Six transistors under a robot joint's circuit board lose 7 W together. Lead that heat into the cast aluminium wall below.

Zero height is the wall's bare face; radii are from the joint's axis. The transistors stand in a straight row across the radius at 40.5 mm, at 7 mm pitch. Each is 6 mm along the radius and 5 mm wide, with its cooled face down at 24.25 mm. Allow 1.15 mm for a squeezed gap pad of 5 W/mK.

A brake star sweeps out to radius 39.7 at heights of 6.5 to 8.5 mm. Two M3 holes, 6 mm deep, are in the wall at radius 48, 17 mm either side of the row's middle. Between them, motor leads rise from a 26 × 10 mm slot centred at radius 50, leaning outward; leave them a way up. We need 8,000 a year.

The heat starts partly above the brake star and has to end outside it, so the block is a bracket: its foot begins at radius 41, 1.3 mm clear of the star. From a height of 11 mm it slopes inward under the transistors.

That section is constant along the row, which suits an extrusion. I saw 42 mm lengths of 6063-T6, a good conductor, then face, notch and drill them. The row is 40 mm long, so every transistor is covered. The top is 8 mm wide and 23.1 mm high, which leaves the pad its 1.15 mm.

The pad adds 0.00115/(5 × 0.00018) = 1.3 K/W, or 9 K at 7 W.

A rounded notch in the outer side, from radius 49, lets the leads rise. The screws sit on a step at 19.5 mm, so M3 × 25 enters the wall by 5.5 mm. Thermal paste fills the joint at the foot.

The model, in FreeCAD:

```python
"""Large heat block."""

import FreeCAD as App
import Part
from FreeCAD import Vector

POST = 25
TRANSISTOR = (6, 5, 0.75)
PAD_GAP = 1.15
BLOCK_GUSSET = 11  # start of the heat block's overhang
SCREW_HOLE = 3.4  # M3

pin_r = 40  # brake pin from the axis
lead_r = 50
bridge_r = 40.5  # row of six transistors under the board
pad_w = 7
block_l = 42  # heat block; transistors, pad and block pass the heat on at 3 K/W
block_step = 19.5  # seat of its screws
block_pitch = 34
notch_w = 20  # way of the leads
notch_h = POST  # up the whole block

block_inner, block_h = pin_r + 1, POST - TRANSISTOR[2] - PAD_GAP
block_outer = max(lead_r, block_inner) + 5
block_screw_r, notch_r = (block_inner + block_outer) / 2, lead_r - 1 + notch_w / 2


def heat_block_section():
    inner, outer = bridge_r - pad_w / 2 - 0.5, bridge_r + pad_w / 2 + 0.5
    return [(block_inner, 0), (block_outer, 0), (block_outer, block_step), (outer, block_step), (outer, block_h), (inner, block_h),
            (inner, block_step), (block_inner, BLOCK_GUSSET)]


def make_heat_block():
    """Leads the bridge's heat over the star into the rear wall, on whose bare face it stands in thermal paste. The motor's leads rise in its notch."""
    points = [Vector(r, -block_l / 2, z) for r, z in heat_block_section()]
    section = Part.Face(Part.makePolygon(points + points[:1]))
    block = section.extrude(Vector(0, block_l, 0))
    notch = Part.makeCylinder(notch_w / 2, notch_h, Vector(notch_r, 0, 0))
    holes = [Part.makeCylinder(SCREW_HOLE / 2, block_h, Vector(block_screw_r, y, 0))
             for y in (-block_pitch / 2, block_pitch / 2)]
    return block.cut([notch] + holes)


result = make_heat_block()
Part.show(result)
```
